A control cabinet on the loader needs its left-hand door, 40 a year. Datum is the cabinet's vertical middle line and its mid-height.

- The opening runs from 20 to 880 out from the middle and is 500 high. The cabinet's front is 550 high.
- A second door closes the other half, so stay 2 mm or more off the middle line.
- Hinge sockets, 16 mm in diameter, get welded to the door's outer edge. Their axis is 891 out and 8 in front of the cabinet; they sit 170 above and below mid-height.
- A filter fan needs a 125 mm square cut-out with screws 138 apart, centred 488 out and 150 up, where it blows on the inverters.
- The quarter-turn lock takes a 22 mm hole. Its tongue reaches 42 and catches behind a post that ends 20 from the middle.

A flat sheet this size would flap, so the door is a shallow pan: 2 mm DC01, laser cut, with all four edges folded up 15 mm. The corners stay open, which saves welding them.

It measures 880 x 520 and runs from 3 to 883 out. That covers the opening by 10 mm at top and bottom and 17 mm at the post, and its outer edge lies 8 mm from the hinge axis, where a 16 mm socket just touches it. The 15 mm lip puts the hinge axis about halfway through the door's depth.

The lock's hole is 22.3 mm, at mid-height and 45 in from the free edge. Its axis is then 48 from the middle, and the tongue reaches to 6, so it overlaps the post by 14 mm.

The fan gets its square opening and two 4.5 mm holes for M4 screws.

CAD program (FreeCAD, mm):

```python
"""Near door, the left-hand one.

The origin is the middle of its outer face, at mid-height and 443 out from the cabinet's middle line; x runs outward to the hinges, y up and z into the cabinet.
"""

import FreeCAD as App
import Part
from FreeCAD import Vector

SHEET = 2
DOOR = (880, 520)
DOOR_DEPTH = 15
VENT = 125
LOCK_IN = 45
VENT_SCREWS = [(-69, 0), (69, 0)]
DOOR_VENT = (45, 150)
Z = Vector(0, 0, 1)


def pierce(shape, d, points, thickness):
    """Holes through a plate that lies on z = 0."""
    return shape.cut([Part.makeCylinder(d / 2, thickness, Vector(x, y, 0), Z) for x, y in points])


def rounded(w, h, r, depth, centre):
    """A block on z = 0 with its upright edges rounded."""
    block = Part.makeBox(w, h, depth, Vector(centre[0] - w / 2, centre[1] - h / 2, 0))
    upright = [e for e in block.Edges if abs(e.CenterOfMass.z - depth / 2) < 1e-6]
    return block.makeFillet(r, upright)


def trough(w, length, depth, r, z):
    """A block along y that stands on z, with its two long bottom edges rounded."""
    block = Part.makeBox(w, length, depth, Vector(-w / 2, -length / 2, z))
    bottom = [e for e in block.Edges if abs(e.CenterOfMass.z - z) < 1e-6 and abs(e.CenterOfMass.y) < 1e-6]
    return block.makeFillet(r, bottom)


def folded(w, length, depth, t):
    """Sheet on z = 0 with its two edges along y folded up, bent to an inner radius of t."""
    return trough(w, length, depth, 2 * t, 0).cut(trough(w - 2 * t, length, depth, t, t))


def pan(w, h, depth, t):
    """A sheet on z = 0 with four edges folded up and open corners."""
    across = folded(h, w - 4 * t, depth, t).rotated(Vector(0, 0, 0), Z, 90)
    upright = folded(w, h - 4 * t, depth, t)
    return across.fuse(upright).removeSplitter()


def shifted(points, by):
    return [(x + by[0], y + by[1]) for x, y in points]


def vent_opening(shape, centre):
    shape = shape.cut(rounded(VENT, VENT, 4, SHEET, centre))
    return pierce(shape, 4.5, shifted(VENT_SCREWS, centre), SHEET)


def door(size, vent, hinge_side):
    """A pan that lies on its face, with its lock opposite the hinges."""
    piece = pan(*size, DOOR_DEPTH, SHEET)
    piece = vent_opening(piece, (hinge_side * vent[0], vent[1]))
    return pierce(piece, 22.3, [(hinge_side * (LOCK_IN - size[0] / 2), 0)], SHEET)


result = door(DOOR, DOOR_VENT, 1)
Part.show(result)
```
